- Where the hand holds and twists a power connector, often in wet gloves.
- Sits on a rigid plastic tube. Datum: the tube's front face, Z running back.
- Tube: Ø46 from Z75 to its end at Z125. A shoulder, Ø48.5, lies at Z72.5–75.
- Four ribs on the tube, every 90°, Z75–110: 1.25 high, about 2.9 wide at the foot, with sloping flanks.
- Goes on from behind. A cable gland with a 48 mm hexagon later closes against the tube's end and must seat freely.
- Twist: 5 N·m either way, without slipping.
- Outdoors: rain, sun, frost.
- Room: Ø65 at most.
- 20,000 a year.

Wet gloves and weather call for rubber, and EPDM stands sun and frost. I compression mould it as one sleeve, Ø57, from Z73 to Z125.

The bore is 2% under the tube's size, so it stays on by its own stretch. That stretch alone would hold only about 2 N·m, so grooves in the bore take the tube's four ribs. At 5 N·m each rib pushes with about 53 N, some 1.2 MPa on the rubber.

A ledge inside butts on the shoulder at Z75, and the front 2 mm laps over it. A 0.8 mm lead-in behind the ledge helps the sleeve onto the tube.

Eight flutes, 9.5 mm wide and 1.4 mm deep, give the fingers an edge. They start at Z79.5 and run out at the rear, so the mould can draw along the axis. The last 6 mm narrows to Ø51, near the gland's hexagon.

The part in CadQuery (millimetres):

```python
"""Grip."""

import cadquery as cq

STRETCH = 0.02  # by which rubber is stretched onto its seat
HOUSING_L = 125
STEP_D, STEP_Z, STEP_L = 48.5, 72.5, 2.5  # the shoulder that stops the grip
TAIL_D = 46  # under the grip
RIBS, RIB_W, RIB_H, RIB_END = 4, 3.6, 1.25, 110  # key the grip
GRIP_D, GRIP_Z, GRIP_END_D, GRIP_TAPER = 57, 73, 51, 6
FLUTES, FLUTE_W, FLUTE_DEPTH, FLUTE_Z = 8, 9.5, 1.4, 79.5
GRIP_LEAD = 0.8  # guides it onto the tail


def grip_ribs():
    """Section of the ribs that key the grip to the housing."""
    return cq.Sketch().parray(TAIL_D / 2, 0, 360, RIBS).trapezoid(RIB_W, 2 * RIB_H, 75, angle=-90)


outer, step_back = GRIP_D / 2, STEP_Z + STEP_L
bore, step = TAIL_D / 2 * (1 - STRETCH), STEP_D / 2 * (1 - STRETCH)
widest = cq.selectors.RadiusNthSelector(-1)

grip = (
    cq.Workplane("XZ")
    .polyline([
        (step, GRIP_Z), (outer, GRIP_Z), (outer, HOUSING_L - GRIP_TAPER), (GRIP_END_D / 2, HOUSING_L),
        (bore, HOUSING_L), (bore, step_back + 2 * GRIP_LEAD), (bore + GRIP_LEAD, step_back), (step, step_back)])
    .close()
    .revolve(360, (0, 0, 0), (0, 1, 0))
)
grip = grip.edges("%CIRCLE").edges(widest).edges(">Z").fillet(6)
grip = grip.faces("<Z").edges(widest).fillet(0.8)
grip = grip.faces(">Z").edges(widest).fillet(0.8)

# flutes
flute = (
    cq.Workplane("XY", origin=(outer - 3, 0, FLUTE_Z))
    .box(4, FLUTE_W, HOUSING_L - GRIP_Z, centered=(False, True, False))
    .edges("|X")
    .fillet(1)
    .cut(cq.Workplane("XY").circle(outer - FLUTE_DEPTH).extrude(2 * HOUSING_L))
)
for k in range(FLUTES):
    grip = grip.cut(flute.rotate((0, 0, 0), (0, 0, 1), 360 * k / FLUTES))

ribs = (
    cq.Workplane("XY", origin=(0, 0, step_back))
    .placeSketch(grip_ribs())
    .extrude(RIB_END + 1 - step_back)
)
result = grip.cut(ribs)
```
